Requirements for the rim member under a welded steel lift table, four to a table and 96 a year:

1. The table top is a plate 1,850 mm square and 10 mm thick. The four members run flush with its outer edges and show from outside.
2. Support beds lie 45 mm below the plate's underside and are welded to the members from below, so that depth is fixed.
3. Openings in the plate begin 75 mm in from two of its edges. The member must stay outside them.
4. On two of the members, cross-beams end on the inner face, 355 mm to each side of its middle, and are cut to suit. They hold the member up. On the other two, a rib of 45 mm square tube with a vent of its own ends on the middle of the inner face.
5. Between those beams a bed puts up to 18 kN on it, spread over 600 mm.
6. Corners must be closed, without open ends. Indoors, painted.

Between the beams the member is a short girder on a span of 710 mm. With 18 kN spread over 600 mm it bends with 18 × (177.5 - 75) mm = 1.85 kN m.

A square tube of 45 × 45 × 4 mm fills the fixed depth and has a modulus of 7.7 cm³. The stress is 240 MPa against 355 for S355, without counting the plate welded on top. At 45 mm wide it stays 30 mm outside the openings.

Each tube is sawn from hollow section with a 45° mitre at both ends, 1,850 mm long on its outer face. Four equal pieces then close the frame, and no open end shows at the corners.

Once welded, the tube is sealed. A 5 mm vent in the middle of the inner wall lets hot gas out. On two of the members it opens into the rib that ends there, and the gas leaves by the rib's own vent.

CAD program (build123d, mm):

```python
"""Edge tube."""

from build123d import *

SIDES = (-1, 1)
TABLE_W = 1850
EDGE_TUBE = (45, 45, 4, 6)
EDGE = EDGE_TUBE[0]


def rounds(diameter, z0, z1, spots=((0, 0),), plane=Plane.XY, mode=Mode.ADD):
    with BuildSketch(plane.offset(z0), mode=Mode.PRIVATE) as plan:
        with Locations(*spots):
            Circle(diameter / 2)
    extrude(plan.sketch, z1 - z0, mode=mode)


def bores(diameter, z0, z1, spots=((0, 0),), plane=Plane.XY):
    rounds(diameter, z0, z1, spots, plane, Mode.SUBTRACT)


def box_tube(section, length):
    """Rectangular hollow section along x, its first size along y."""
    width, height, wall, radius = section
    with BuildSketch(Plane.YZ, mode=Mode.PRIVATE) as profile:
        RectangleRounded(width, height, radius)
        RectangleRounded(width - 2 * wall, height - 2 * wall, radius - wall, mode=Mode.SUBTRACT)
    extrude(profile.sketch, length / 2, both=True)


VENT_D = 5  # in each tube that its welds close


def vent(section):
    """A hole in the middle of a tube's wall on -y."""
    bores(VENT_D, section[0] / 2 - section[2] - 1, section[0], plane=Plane.XZ)


with BuildPart() as part:
    box_tube(EDGE_TUBE, TABLE_W)
    vent(EDGE_TUBE)
    for s in SIDES:
        split(bisect_by=Plane((s * (TABLE_W - EDGE) / 2, 0, 0), z_dir=(-s, 1, 0)))

result = part.part
```
